A compression spring holds a small knee joint bent until a set load is reached; the plunger stands between the two. Its datum is the centre of the knee's 3.175 mm cross pin, with x pointing forward, away from the spring.

The spring, 13 mm outside and 8 mm inside, presses forward at x −6.5 with up to 440 N and must stay centred. The cross pin is fixed in a link 3 mm thick, whose round end has a radius of 3.1 mm. The link swings 42° to one side, and the pin rocks under full load. The pin is laid in from the front.

Two fixed guide plates lie on either side, 8.8 mm apart and 12.7 mm wide. The pin's ends run in slots in these plates, 3.4 mm wide and open to the rear, which take the side load of the bent link. Their rear ends must stop the plunger when they are at x −4.5. The channel behind them is 13.8 mm wide. Swinging arms come as near as x 2.3. It works in grease, and 2,000 are needed each year.

Everything but the link's joint is round, so the plunger is turned from bar, then slotted and notched. The pin rocks in it under load, which calls for a hard surface: 16MnCr5, case hardened and blackened.

From the rear, a 7.4 mm spigot 4 mm long centres the spring. A 13.4 mm flange, 2 mm thick, takes the spring behind and meets the guide plates in front at x −4.5. Ahead of it an 8.4 mm nose passes between the plates with 0.2 mm on each side and ends at x 1.5, clear of the arms.

A slot 3.2 mm wide takes the link. Its root at x −3.6 leaves 0.5 mm behind the link's round end, so the load goes through the pin alone.

The pin lies in two notches of 4 mm diameter, open to the front. It can be laid in without threading it through a hole. The two cheeks are 2.6 mm thick, so 440 N puts 440 / (2 x 2.6) = 84.6 N on each millimetre of the pin. The pin is smaller than the notch and touches it along a line. Their radii of 1.5875 and 2 mm act like one of 1.5875 x 2 / (2 − 1.5875) = 7.7 mm on a flat, and for steel on steel the peak pressure is √(84.6 x 115,000 / (π x 7.7)) = about 630 MPa. A case-hardened surface bears some 1,500 MPa again and again; soft steel would wear into a groove.

CAD program (CadQuery, mm):

```python
"""Plunger. Along x, with its pin at 0."""

import cadquery as cq

PIN_S = 3.175
ARM_Z = 1.6
PLUNGER_D, PLUNGER_FLANGE, PLUNGER_END, SPIGOT_D, SPIGOT_LENGTH = 13.4, -4.5, -6.5, 7.4, 4  # from the plunger's pin
CLEVIS_D, CLEVIS_END, CLEVIS_ROOT, NOTCH_D = 8.4, 1.5, -3.6, 4  # its notches push on the link's pin, which runs in the plates' slots

NOTCH_X = (NOTCH_D - PIN_S) / 2

plunger = (
    cq.Workplane("YZ", origin=(PLUNGER_END - SPIGOT_LENGTH, 0, 0))
    .circle(SPIGOT_D / 2)
    .extrude(SPIGOT_LENGTH)
    .faces(">X")
    .workplane()
    .circle(PLUNGER_D / 2)
    .extrude(PLUNGER_FLANGE - PLUNGER_END)
    .faces(">X")
    .workplane()
    .circle(CLEVIS_D / 2)
    .extrude(CLEVIS_END - PLUNGER_FLANGE)
)

slot = cq.Workplane("XY", origin=(CLEVIS_ROOT, 0, 0)).box(
    10 - CLEVIS_ROOT, 16, 2 * ARM_Z, centered=(False, True, True)
)

notch = (
    cq.Workplane("XY")
    .moveTo(NOTCH_X, -NOTCH_D / 2)
    .lineTo(10, -NOTCH_D / 2)
    .lineTo(10, NOTCH_D / 2)
    .lineTo(NOTCH_X, NOTCH_D / 2)
    .threePointArc((NOTCH_X - NOTCH_D / 2, 0), (NOTCH_X, -NOTCH_D / 2))
    .close()
    .extrude(8, both=True)
)

result = plunger.cut(slot).cut(notch)
```
